- Upper half of a frame that carries a swinging mirror and turns ±0.57° about z. An identical piece, turned 180° about y, closes it below.
- Datum, mm: where the axes cross; x right, y back.
- Mirror: 32.5 disc, y −4.8 to 0, swings ±2.53° about x.
- Chop sleeves: 9.95 in diameter on x, from ±20.6 outward, clamped between the halves. Their oval collars, 16 (z) by 11, lie against the frame's ends at x ±26.9.
- Jiggle pivot's sleeve: 9.98 spigot on z, flange at z 22.3, M2 at (±5.7, 4.8). Balance weight: M2 at (±5.7, −6.8).
- Two magnets, 7 (y) by 4 by 3, with 1 mm bevels at 45° on the top edges at both y ends, at x ±24.8, tops at z 9.6; poles at z 10.
- Sensor: 5 across at (10.6, 0), collar at y 8.2, its flat at x 13.1.
- M2 stop screw from behind at (−3.2, 14.8).
- Cold, steel pivots are 0.03 too long on both axes; a chop pivot bears 25 N.
- Launch: 13 N. No resonance below 700 Hz, except turning.
- 4 K; 4 a year.

The frame must give by 0.03 mm along both axes yet stay stiff fore and aft. I mill it from aluminium 6061-T6, with two blades per half at 45° between hub and clamp bosses. Each bends at two 1.3 mm necks. Between them it is 3.5 mm thick, and it is 6.9 mm deep so that it doesn't twist.

The halves meet behind the chop sleeves. In front, 0.4 mm is taken off each, so the front screws squeeze the sleeves in their 10 mm seats. One side is threaded M2.5 and the other drilled clear, and one dowel hole is tight and one loose, so the same piece serves above and below.

Each magnet lies in a dovetail slot, open at the outer end, with 0.15 mm of room at each side. Epoxy is injected under it through a 1.2 mm hole from the sleeve's seat. If that bond fails, the dovetail still keeps the magnet off the pole, and the chop sleeve's collar shuts the slot's open end. A step beside the sensor's seat clocks its collar.

The model, in FreeCAD:

```python
"""Frame half. Upper half of the jiggle frame; the lower is the same piece, half a turn round the mirror's normal."""

import FreeCAD as App
import Part
from FreeCAD import Vector
from math import radians, sqrt, tan

THREAD = {2: (0.4, 1.6, 2.2), 2.18: (0.454, 1.8, 2.4), 2.5: (0.45, 2.05, 2.7), 3: (0.5, 2.5, 3.2), 4: (0.7, 3.3, 4.5)}
LEAD_IN = 0.3
TAP_DEPTH = dict(baffle=6.5, cover=4, hub=4, side=5.7, block=4.7)
SLEEVE_D = 10
BOND = 0.05  # glue line
JIGGLE_MAGNET = (7, 4, 3)  # along the motion, across it, and through the poles
MAGNET_BEVEL = 1
MAGNET_PAD = (2.5, 0.4)
PAD_HOLE = 1.2
DOVETAIL_ROOM, DOVETAIL_R, DOVETAIL_LAND, DOVETAIL_WALL = 0.15, 0.8, 0.3, 0.8
SENSOR_D = 5
SENSOR_L = 4
SENSOR_COLLAR = (6, 0.8)
SENSOR_GAP = 0.2
CHOP_SENSOR_X = 10.6
CHOP_TARGET_Y = 4
CHOP_COLLAR_Y = CHOP_TARGET_Y + SENSOR_GAP + SENSOR_L
SEAT_R, SEAT_FRONT, KEY_FLAT = 3.5, 5.1, SENSOR_D / 2 + 0.03
BOSS_R, BOSS_X, CLEAR_R, CLEAR_CONE, FLARE_Y = 6.4, (14.5, 26.9), 16.8, 30, -3
LUG_X, LUG_Y, LUG_Z, LUG_CORNER, SPLIT_GAP, CLAMP_SCREW_Y = 22.7, 11.2, 3.5, 1, 0.4, 8.8
FIN_X, FIN_HALF, FIN_TOP, FIN_BLEND = LUG_X - DOVETAIL_WALL, 4.5, 9.6, 2
DOVETAIL_HALF, DOVETAIL_FLOOR = JIGGLE_MAGNET[0] / 2 + DOVETAIL_ROOM, FIN_TOP - JIGGLE_MAGNET[2] - MAGNET_PAD[1]
PAD_X, FRAME_DOWEL_X = 18.2, 20.6
MOTOR_X = (LUG_X + BOSS_X[1]) / 2
ARM_Y, ARM_EDGES = (1.3, CHOP_COLLAR_Y), (19.2, 24.2)  # backs flush with the sensor's seat; where the blades' faces would cut the axes
NECK_T, NECK_R, ARM_ROOT = 1.3, 1.6, (5.5, 17.5)  # the root is the corner (x, z) to which a blade runs on over the hub's back
HUB_HALF, HUB_FRONT, HUB_Z, HUB_CHAMFER = 8.5, -9.7, (19.3, 22.3), 1.4
HUB_BACK = 7.3
HUB_BLOCK_Z = 15
HUB_FLOOR = 18.6
WEIGHT_SCREWS = [(x, -6.8) for x in (-5.7, 5.7)]
SLEEVE_SCREWS = [(x, 4.8) for x, _ in WEIGHT_SCREWS]
CHOP_STOP_AT = (-3.2, 14.8)
STOP_BOSS_R = 2


def span(*ranges):
    """A box over the ranges x, y and z."""
    return Part.makeBox(*[abs(b - a) for a, b in ranges], Vector(*[min(r) for r in ranges]))


def prism(points, sweep):
    """A polygon, extruded."""
    return Part.Face(Part.makePolygon(points + points[:1])).extrude(sweep)


def arc_prism(arc, points, sweep):
    """A profile of an arc through three points, closed by lines through any further points, extruded."""
    lines = Part.makePolygon([arc[2], *points, arc[0]])
    return Part.Face(Part.Wire([Part.Arc(*arc).toShape()] + lines.Edges)).extrude(sweep)


def rounded(solid, along, r, pick):
    """The solid with fillets on the edges in the direction along whose centres pick accepts."""
    edges = [e for e in solid.Edges if abs(e.Curve.Direction.dot(along)) > 0.99 and pick(e.CenterOfMass)]
    return solid.makeFillet(r, edges)


def bore(mouths, into, d, depth, lead_in=0.0):
    """Flat-ended holes from these points along the direction into."""
    tools = []
    for m in mouths:
        tools.append(Part.makeCylinder(d / 2, depth, Vector(*m), Vector(*into)))
        if lead_in:
            tools.append(Part.makeCone(d / 2 + lead_in, d / 2, lead_in, Vector(*m), Vector(*into)))
    return tools


def blind_thread(mouths, into, d, depth):
    """Tapped holes, drilled two pitches deeper."""
    pitch, core, _ = THREAD[d]
    return bore(mouths, into, core, depth + 2 * pitch) + bore(mouths, into, d, depth)


MOUNT_DOWEL_D = 2.5
FIT = 0.02

inner, outer = ARM_EDGES
notch = outer - (NECK_T - NECK_R * (2 ** 0.5 - 1)) * 2 ** 0.5
flank_x, flank_z = notch - HUB_BLOCK_Z, notch - BOSS_X[0]
solids, holes = [], []

# blades behind the mirror with their necks, the block in which they meet, and the boss of the chop stop
half = [(flank_x, HUB_BLOCK_Z), (flank_x, inner - flank_x), (inner - flank_z, flank_z), (BOSS_X[0], flank_z), (BOSS_X[0], 0), (outer, 0),
        (HUB_HALF, outer - HUB_HALF), (HUB_HALF, HUB_Z[1])]
outline = half + [(-x, z) for x, z in reversed(half)]
for y, back in ((ARM_Y[0], HUB_BACK), (HUB_BACK, ARM_Y[1])):
    blades = prism([Vector(x, y, z) for x, z in outline], Vector(0, back - y, 0))
    blades = rounded(blades, Vector(0, 1, 0), NECK_R, lambda c: abs(abs(c.x) + c.z - notch) < 0.01)
    if back == HUB_BACK:
        x, z = CHOP_STOP_AT
        w = sqrt(STOP_BOSS_R ** 2 - (HUB_BLOCK_Z - z) ** 2)
        arc = Vector(x - w, y, HUB_BLOCK_Z), Vector(x, y, z - STOP_BOSS_R), Vector(x + w, y, HUB_BLOCK_Z)
        solids.append(arc_prism(arc, [], Vector(0, back - y, 0)))
    else:
        blades = blades.common(span((-PAD_X, PAD_X), (y, back), (0, ARM_ROOT[1])))
        blades = blades.cut(span((-ARM_ROOT[0], ARM_ROOT[0]), (y, back), (0, ARM_ROOT[1])))
    solids += blades.Solids

# hub and its flange
w = sqrt(BOSS_R ** 2 - ARM_Y[0] ** 2)
arc = Vector(-w, ARM_Y[0], HUB_BLOCK_Z), Vector(0, -BOSS_R, HUB_BLOCK_Z), Vector(w, ARM_Y[0], HUB_BLOCK_Z)
solids.append(arc_prism(arc, [], Vector(0, 0, HUB_Z[0] - HUB_BLOCK_Z)))
flange = [(HUB_FRONT + HUB_CHAMFER, HUB_Z[0]), (HUB_BACK, HUB_Z[0]), (HUB_BACK, HUB_Z[1]), (HUB_FRONT, HUB_Z[1]), (HUB_FRONT, HUB_Z[0] + HUB_CHAMFER)]
solids.append(prism([Vector(-HUB_HALF, y, z) for y, z in flange], Vector(2 * HUB_HALF, 0, 0)))

for s in (1, -1):
    # clamp boss
    x = s * BOSS_X[0]
    arc = Vector(x, -BOSS_R, 0), Vector(x, 0, BOSS_R), Vector(x, BOSS_R, 0)
    solids.append(arc_prism(arc, [], Vector(s * (BOSS_X[1] - BOSS_X[0]), 0, 0)))
    # front lug, rear pad, and the fin, which blends into the lug
    lug = span((s * LUG_X, s * BOSS_X[1]), (-LUG_Y, 0), (0, LUG_Z))
    solids.append(rounded(lug, Vector(0, 0, 1), LUG_CORNER, lambda c: c.y < -1 and abs(c.x) < MOTOR_X))
    solids.append(span((s * PAD_X, s * BOSS_X[1]), (0, LUG_Y), (0, LUG_Z)))
    solids.append(span((s * FIN_X, s * BOSS_X[1]), (-FIN_HALF, FIN_HALF), (0, FIN_TOP)))
    x, y, z = s * LUG_X, -FIN_HALF - FIN_BLEND, LUG_Z + FIN_BLEND
    arc = Vector(x, y, LUG_Z), Vector(x, y + FIN_BLEND * sqrt(0.5), z - FIN_BLEND * sqrt(0.5)), Vector(x, -FIN_HALF, z)
    solids.append(arc_prism(arc, [Vector(x, -FIN_HALF, LUG_Z)], Vector(s * (BOSS_X[1] - LUG_X), 0, 0)))
    # dovetail slot for a magnet, open at the outer end, and the hole through which its pad is injected
    knee, lip = FIN_TOP - MAGNET_BEVEL + DOVETAIL_ROOM * tan(radians(45 / 2)), FIN_TOP - DOVETAIL_LAND
    half = [(DOVETAIL_HALF, DOVETAIL_FLOOR), (DOVETAIL_HALF, knee), (DOVETAIL_HALF + knee - lip, lip), (DOVETAIL_HALF + knee - lip, FIN_TOP)]
    outline = half + [(-y, z) for y, z in reversed(half)]
    slot = prism([Vector(s * LUG_X, y, z) for y, z in outline], Vector(s * (BOSS_X[1] - LUG_X), 0, 0))
    holes.append(rounded(slot, Vector(1, 0, 0), DOVETAIL_R, lambda c: c.z < knee + 0.01))
    holes += bore([(s * MOTOR_X, 0, 0)], (0, 0, 1), PAD_HOLE, DOVETAIL_FLOOR)

# seat of a chop sensor on the split line, with the step that its collar's flat lies against
seat_back = CHOP_COLLAR_Y + SENSOR_COLLAR[1]
arc = Vector(CHOP_SENSOR_X, SEAT_FRONT, SEAT_R), Vector(CHOP_SENSOR_X - SEAT_R, SEAT_FRONT, 0), Vector(CHOP_SENSOR_X + SEAT_R, SEAT_FRONT, 0)
seat = arc_prism(arc, [Vector(PAD_X, SEAT_FRONT, 0), Vector(PAD_X, SEAT_FRONT, SEAT_R)], Vector(0, seat_back - SEAT_FRONT, 0))
seat = seat.cut(span((0, CHOP_SENSOR_X + KEY_FLAT), (CHOP_COLLAR_Y, seat_back), (-SEAT_R, SEAT_R)))
solids += seat.Solids
holes += bore([(CHOP_SENSOR_X, SEAT_FRONT, 0)], (0, 1, 0), SENSOR_D + BOND, CHOP_COLLAR_Y - SEAT_FRONT)

# room for the mirror, flared for the beam
flare = CLEAR_R + (BOSS_R + FLARE_Y + 0.2) * tan(radians(CLEAR_CONE))
holes.append(Part.makeCylinder(CLEAR_R, ARM_Y[0] - FLARE_Y, Vector(0, FLARE_Y, 0), Vector(0, 1, 0)))
holes.append(Part.makeCone(flare, CLEAR_R, BOSS_R + FLARE_Y + 0.2, Vector(0, -BOSS_R - 0.2, 0), Vector(0, 1, 0)))

# seats of the chop sleeves; the halves meet behind them and stand apart in front, so that the front screws squeeze them
holes += bore([(BOSS_X[1], 0, 0)], (-1, 0, 0), SLEEVE_D, 2 * BOSS_X[1])
holes.append(span((-BOSS_X[1], BOSS_X[1]), (-LUG_Y, 0), (0, SPLIT_GAP)))
holes += bore([(MOTOR_X, y, 0) for y in (-CLAMP_SCREW_Y, CLAMP_SCREW_Y)], (0, 0, 1), 2.5, LUG_Z)
holes += bore([(-MOTOR_X, y, 0) for y in (-CLAMP_SCREW_Y, CLAMP_SCREW_Y)], (0, 0, 1), THREAD[2.5][2], LUG_Z)
for s in (1, -1):
    holes += bore([(s * FRAME_DOWEL_X, CLAMP_SCREW_Y, 0)], (0, 0, 1), MOUNT_DOWEL_D - s * FIT, LUG_Z, LEAD_IN)
holes += bore([(0, 0, HUB_Z[1])], (0, 0, -1), SLEEVE_D, HUB_Z[1] - HUB_FLOOR, LEAD_IN)
holes += bore([(*p, HUB_Z[1]) for p in WEIGHT_SCREWS], (0, 0, -1), 2, HUB_Z[1] - HUB_Z[0])
holes += blind_thread([(*p, HUB_Z[1]) for p in SLEEVE_SCREWS], (0, 0, -1), 2, TAP_DEPTH["hub"])
holes += bore([(CHOP_STOP_AT[0], HUB_BACK, CHOP_STOP_AT[1])], (0, -1, 0), 2, HUB_BACK - ARM_Y[0])

frame = solids[0].multiFuse(solids[1:]).removeSplitter()
for hole in holes:
    frame = frame.cut(hole)

result = frame.removeSplitter()
Part.show(result)
```
